Cover the top of a benchtop centrifuge around its chamber mouth. x runs right, y back from the machine's front left corner, z up from the bench. It stands at z 340; a laboratory shelf hangs at z 450.

- Chamber: axis (240,214). The plate round its mouth has its top at z 334, a 240 mm opening and a 68 mm wide notch back to y 364. A rotor 180 mm across, and 127 mm tall with its lid, is lifted through by the knob on top.
- Door handle: 24 mm wide, top at z 380, slides from y 109 to y 349, where a hand must grip it.
- Lock knob: 10 mm across, top at z 362, at (356,340). After a power cut the cover comes off to reach it.
- Fascia: 8.5 mm holes, 5 mm deep, at (60,35), (300,42).
- Rear panel: 1.5 mm thick, inner face y 615.5, holes for 4.2 × 13 mm tapping screws at x 45/414, z 322.
- To the right, a 180 mm rotor needs standing room at the front, up to x 739.

Wiped with ethanol. 400 a year; €60,000 buys all the machine's tools.

Silicone moulds can form a large curved shell and spare the tooling budget, so this is cast polyurethane with 5 mm walls, painted. Where the right flank leans most, the wall thins to 4.2 mm. Each mould lasts only about 20 casts, so 400 a year take some 20 moulds, and their cost falls on the covers.

A conical well leads the rotor to the chamber. It starts at the mouth's 240 mm and widens upward. Its skirt ends at z 335, 1 mm above the plate, so little can fall in between. A notch at the rear, 68 mm wide, gives the handle 22 mm on either side.

The roof rises to z 399, but a scoop lowers it to z 354 along the chamber's middle. There the handle stands 26 mm proud for the hand. The scoop can't go much deeper: it passes under 2 mm above the lock's knob.

The laboratory shelf must not reach over the chamber at z 450. Lifted over the scoop, the 127 mm tall rotor has its top at z 481, and the hand needs some 50 mm more. No cover can mend that, as the plate alone puts the rotor's top at z 461. Before the machine is set up, the shelf must end behind the notch or be raised to z 540.

The right edge sweeps from the front to the machine's right side. At y 197 it leaves 263 mm for the rotor.

Two pegs hold the front and two screwed lugs the rear, so two screws free the cover. A 12 × 3 mm notch on the left takes a lever.

CAD program (build123d, mm):

```python
"""Top cover."""

from collections import namedtuple
from math import radians, sin
from build123d import *

WIDTH = 739
DEPTH = 617
SEAM = 340
WALL = 5
CROWN = [(5, 354), (300, 394), (DEPTH, 392)]
SWEEP = [(230, 4), (285, 7), (336, 19), (383, 45), (423, 85), (453, 137), (476, 197), (517, 295), (578, 403), (652, 474), (WIDTH, 512)]  # the cover's foot
SWEEP_LEAN = [16, 16, 16, 16, 16, 16, 18, 25, 33, 37, 38]  # how far it leans in at COVER_TOP
COVER_TOP, SCOOP_R, SCOOP_Z = 400, 420, 354
WELL_R, WELL_Z, WELL_TAPER, NOTCH_W, NOTCH_Y = 120, 335, 15, 68, 150
PRY_Y = 222
PANEL_T = 1.5
BACK = DEPTH - PANEL_T
RIB = 14
PILOT = 3.3
LUG_Z, PEGS = 322, [(60, 35), (300, 42)]
COVER_LUGS = [(x, BACK, LUG_Z) for x in (45, 414)]
CX, CY = 240, 214
UP = (0, 0, 1)
FORE = (0, -1, 0)
ON = (Align.CENTER, Align.CENTER, Align.MIN)
Holes = namedtuple("Holes", "at along d depth tap ream sink", defaults=(0, False, 0))  # tap: the thread's pitch; sink: the countersink's diameter


def facing(at, way):
    return Plane(at, z_dir=way).location


def block(x, y, z, mode=Mode.ADD):
    """A box from its extents."""
    with Locations((min(x), min(y), min(z))):
        Box(abs(x[1] - x[0]), abs(y[1] - y[0]), abs(z[1] - z[0]), align=Align.MIN, mode=mode)


def drill(*groups):
    """Drilled holes; a tapped one is plain at its major diameter, over a pilot three pitches deeper."""
    for h in groups:
        with Locations(*[facing(at, h.along) for at in h.at]):
            Cylinder(h.d / 2, h.depth, align=ON, mode=Mode.SUBTRACT)
            if h.tap:
                Cylinder((h.d - h.tap) / 2, h.depth + 3 * h.tap, align=ON, mode=Mode.SUBTRACT)
            if h.sink:
                Cone(h.sink / 2, 0, h.sink / 2, align=ON, mode=Mode.SUBTRACT)


def inset(line, by):
    """A polyline moved to its left, by one distance or by one for each point."""
    points = [Vector(p) for p in line]
    normals = [Vector(UP).cross(b - a).normalized() for a, b in zip(points, points[1:])]
    mitres = [(a + b) / (1 + a.dot(b)) for a, b in zip(normals[:1] + normals, normals + normals[-1:])]
    return [tuple(p + m * d)[:2] for p, m, d in zip(points, mitres, by if isinstance(by, list) else [by] * len(line))]


def cover_outline(z, side, lean):
    """The top cover's plan at height z, drawn in by side along its straight sides and by lean along its sweep."""
    sweep = inset(SWEEP, lean)
    sweep[0], sweep[-1] = (SWEEP[0][0], sweep[0][1]), (WIDTH - side, SWEEP[-1][1] + lean[-1] * 1.08)
    with BuildSketch(Plane.XY.offset(z)) as s:
        with BuildLine():
            Spline(sweep, tangents=[(1, 0), (0.96, 0.28)], tangent_scalars=(1, 1))
            Polyline(sweep[-1], (WIDTH - side, DEPTH - side), (side, DEPTH - side), (side, sweep[0][1]), sweep[0])
        make_face()
    return s.sketch


def well(grow, top):
    """The conical mouth over the chamber, and the notch that the handle parks in."""
    with BuildPart() as p:
        flare = (top - WELL_Z) * sin(radians(WELL_TAPER))
        with Locations((CX, CY, WELL_Z)):
            Cone(WELL_R + grow, WELL_R + grow + flare, top - WELL_Z, align=ON)
        with BuildSketch(Plane((CX, CY, WELL_Z))):
            RectangleRounded(NOTCH_W + 2 * grow, NOTCH_Y + grow, 5 + grow, align=(Align.CENTER, Align.MIN))
        extrude(amount=top - WELL_Z, taper=-4)
    return p.part


def cover_body(wall):
    """The top cover as a solid, or with wall the room under it."""
    with BuildPart() as p:
        loft([cover_outline(SEAM, wall, [wall] * len(SWEEP)), cover_outline(COVER_TOP, wall + 2, [v + wall for v in SWEEP_LEAN])], ruled=True)
        with BuildSketch(Plane.YZ):
            with BuildLine():
                arc = [(y, z - wall) for y, z in CROWN]
                ThreePointArc(*arc)
                Polyline(arc[2], (DEPTH, 0), (0, 0), (0, arc[0][1]), arc[0])
            make_face()
        extrude(amount=WIDTH, mode=Mode.INTERSECT)
        with Locations((CX, CY, SCOOP_Z + SCOOP_R)):
            Cylinder(SCOOP_R + wall, 2 * DEPTH, rotation=(90, 0, 0), mode=Mode.SUBTRACT)
        if not wall:
            fillet(edges().filter_by(lambda e: e.center().Z > SEAM + 1), 3)
    return p.part


COVER_HOLES = [Holes(COVER_LUGS, FORE, PILOT, 13)]

with BuildPart() as inside:  # the well's skirt, lugs and pegs
    add(well(WALL, COVER_TOP))
    for x, y, z in COVER_LUGS:
        block((x - RIB / 2, x + RIB / 2), (y - RIB - 2, y), (z - RIB / 2, COVER_TOP))
    with Locations(*[(x, y, SEAM - WALL - 2) for x, y in PEGS]):
        Cylinder(4, COVER_TOP - SEAM, align=ON)
with BuildPart() as p:
    add(cover_body(0))
    add(cover_body(WALL) - inside.part, mode=Mode.SUBTRACT)
    add(split(inside.part, Plane.XY.offset(SEAM), Keep.BOTTOM, mode=Mode.PRIVATE))
    add(well(0, COVER_TOP), mode=Mode.SUBTRACT)
    block((0, WALL + 1), (PRY_Y - 6, PRY_Y + 6), (SEAM, SEAM + 3), Mode.SUBTRACT)
    drill(*COVER_HOLES)

result = p.part
```
